- Joins three bars at right angles at an outer corner of a clear nitrogen glove box or its transfer chamber. Datum: the point where the three outer faces meet.
- Bars: anodised square aluminium tubes, 20 mm outside, 17 mm bore. Their ends stand 20 mm from the datum.
- In two of the bars, a 2.9 mm screw may enter through the wall facing the third bar's direction. It sits 8 or 13 mm from the tube's end and up to 14.5 mm from the outer side face, and reaches 6.5 mm past the wall.
- Other fittings start 20 mm inside the tubes.
- The box weighs up to 30 kg. Rocking on two 20 mm feet, it puts 30 x 9.81 / 2 = about 150 N on one corner, along the third bar.
- Static must drain from bar to bar, below 1 GΩ to earth.
- Gas at 75 Pa; -20 to +70 °C; mild detergent.
- 4,200 a year.

The corner has to join three tubes, conduct and hold gas. At 4,200 a year a mould pays, so it is injection moulded in dissipative polycarbonate, which drains charge without a separate lead. Anodising insulates, so the bars must be cut to length after it and their bare ends pressed against the cube, with the sealant kept to the legs until they touch.

The body is a 20 mm cube, flush with the bars. Three legs reach 18 mm into the tubes and stop short of the fittings at 20 mm. One leg is a hollow square. The other two are troughs that open the same way, so all three are cored in one direction without slides. The open troughs also leave room for the 2.9 mm screws.

Draft of 0.5° would leave the square leg loose towards its tip. Four small ribs, 17.08 mm across, therefore grip the 17 mm bore. Elastic sealant fills the rest and stops gas along the legs. The cube is drafted too, which leaves up to 18.54 x tan 0.5° = 0.16 mm open at the ends of the two side bars. Once the bars are home, a bead of the same sealant along the outside seams closes these gaps.

Leg walls are about 2 mm, and the outer faces are closed and at least 3 mm thick. The foot's 150 N, passed to 111 mm² of tube end, presses on the cube with only 1.4 MPa.

CAD program (CadQuery, mm):

```python
"""Corner."""

import cadquery as cq

TUBE, WALL, EDGE_R = 20, 1.5, 1.5
LEG, LEG_WALL, LEG_LEAD, RIB, TIGHT, DRAFT = 18, 2, 0.8, 0.8, 0.04, 0.5

inset = WALL - TIGHT
side = TUBE - 2 * inset


def level(z):
    """A workplane on the tube's axis at height z."""
    return cq.Workplane("XY", origin=(TUBE / 2, TUBE / 2, z))


# side leg, along x from its root, open at the top
leg = (
    cq.Workplane("XY")
    .center(LEG / 2 - 0.5, 0)
    .rect(LEG + 1, side)
    .extrude(-side, taper=DRAFT)
    .faces(">X")
    .edges("not >Z")
    .chamfer(LEG_LEAD)
)
leg_hollow = (
    cq.Workplane("XY")
    .center((LEG - LEG_WALL) / 2, 0)
    .rect(LEG - LEG_WALL, side - 2 * LEG_WALL)
    .extrude(LEG_WALL - side, taper=DRAFT)
)
leg = leg.cut(leg_hollow)

# corner block, drafted both ways from the parting plane
parting = cq.Sketch().rect(TUBE, TUBE).vertices("<X and <Y").fillet(EDGE_R + 0.5).reset()
piece = (
    level(TUBE - inset)
    .placeSketch(parting)
    .extrude(inset - TUBE, taper=DRAFT)
    .faces("<Z")
    .edges("not (>X or >Y)")
    .fillet(EDGE_R)
)
piece = piece.union(level(TUBE - inset).placeSketch(parting).extrude(inset, taper=DRAFT))

# upright leg
upright = (
    level(TUBE)
    .rect(TUBE - 2 * (WALL + 0.1), TUBE - 2 * (WALL + 0.1))
    .extrude(LEG, taper=DRAFT)
    .faces(">Z")
    .edges()
    .chamfer(LEG_LEAD)
)
# crush ribs grip along the drafted leg
ribs = (
    level(TUBE)
    .polarArray(TUBE / 2 - inset - RIB, 0, 360, 4)
    .circle(RIB)
    .extrude(LEG - 2)
)
hollow = (
    level(TUBE + LEG)
    .rect(side - 2 * LEG_WALL, side - 2 * LEG_WALL)
    .extrude(LEG_WALL + 1 - TUBE - LEG, taper=DRAFT)
)
piece = piece.union(upright).union(ribs).cut(hollow)

# side legs
piece = piece.union(leg.translate((TUBE, TUBE / 2, TUBE - inset)))
piece = piece.union(
    leg.rotate((0, 0, 0), (0, 0, 1), 90).translate((TUBE / 2, TUBE, TUBE - inset))
)

result = piece
```
